Suction cups on a glass lifter hang from steel beams, and this is what they hang on. A beam is 60 mm wide with a level 12.2 mm hole through both side walls, which are 3 or 5 mm thick. The cup's two ears straddle it. They're 6 mm thick, 62 mm apart inside, and have upright slots 12.8 mm wide in which the cup floats 10 mm up and down.

Worst pull on one cup is 2.95 kN. In some places the same piece also keeps a plug-in beam from sliding out, so the crew must be able to take it out and refit it by hand, in gloves and without tools, and it mustn't work loose by itself. Rain and grit are normal. Plan for 1,800 a year.

The beam's hole asks for a 12 mm pin. Each ear pulls with 1.48 kN about 6.5 mm from the middle of the thicker beam wall, so bending is 9.6 N m, or 57 MPa. Shear is 13 MPa. Wear from the sliding ears matters more than strength, so I choose 42CrMo4, turned from bar and zinc plated.

A head 17 mm across and 4 mm thick can't pass the 12.8 mm slot. At the other end a 3.2 mm cross hole takes a 3 mm spring clip, which goes in and out by hand. The ears are 74 mm over their outsides, and the hole lies 77 mm from the head, so the clip sits just beyond the far ear with about 1.5 mm of end play.

The last 5 mm taper from 12 to 8 mm. Two ears and two beam walls have to be found in turn, and the taper leads the pin through them.

The part in build123d (millimetres):

```python
"""Cup pin."""

from build123d import *

CUP_PIN_D = 12
CUP_PIN_L = 96
CLIP_AT = 77
CLIP_HOLE = 3.2
CUT = Mode.SUBTRACT


def outline(*corners):
    """A sketch through corners (x, y), or (x, y, r) where the corner is rounded."""
    with BuildSketch() as shape:
        with BuildLine():
            Polyline(*[c[:2] for c in corners], close=True)
        make_face()
        for x, y, r in (c for c in corners if len(c) == 3):
            fillet(shape.vertices().sort_by_distance((x, y, 0))[0], r)
    return shape.sketch


def spun(*profile, mode=Mode.ADD):
    """Revolves corners (diameter, z) about Z."""
    revolve(Plane.XZ * outline(*[(c[0] / 2, *c[1:]) for c in profile]), Axis.Z, mode=mode)


def rod(d, z0, z1, at=((0, 0),), on=Plane.XY, mode=Mode.ADD):
    with BuildSketch(on.offset(z0)) as circles:
        with Locations(*at):
            Circle(d / 2)
    extrude(circles.sketch, z1 - z0, mode=mode)


def bore(d, z0, z1, at=((0, 0),), on=Plane.XY):
    rod(d, z0, z1, at, on, CUT)


CUP_PIN_PROFILE = [(CUP_PIN_D - 4, CUP_PIN_L), (CUP_PIN_D, CUP_PIN_L - 5), (CUP_PIN_D, 0), (17, 0), (17, -4)]

with BuildPart() as pin:
    spun((0, CUP_PIN_L), *CUP_PIN_PROFILE, (0, CUP_PIN_PROFILE[-1][1]))
    bore(CLIP_HOLE, -CUP_PIN_D, CUP_PIN_D, [(0, CLIP_AT)], Plane.YZ)

result = pin.part
```
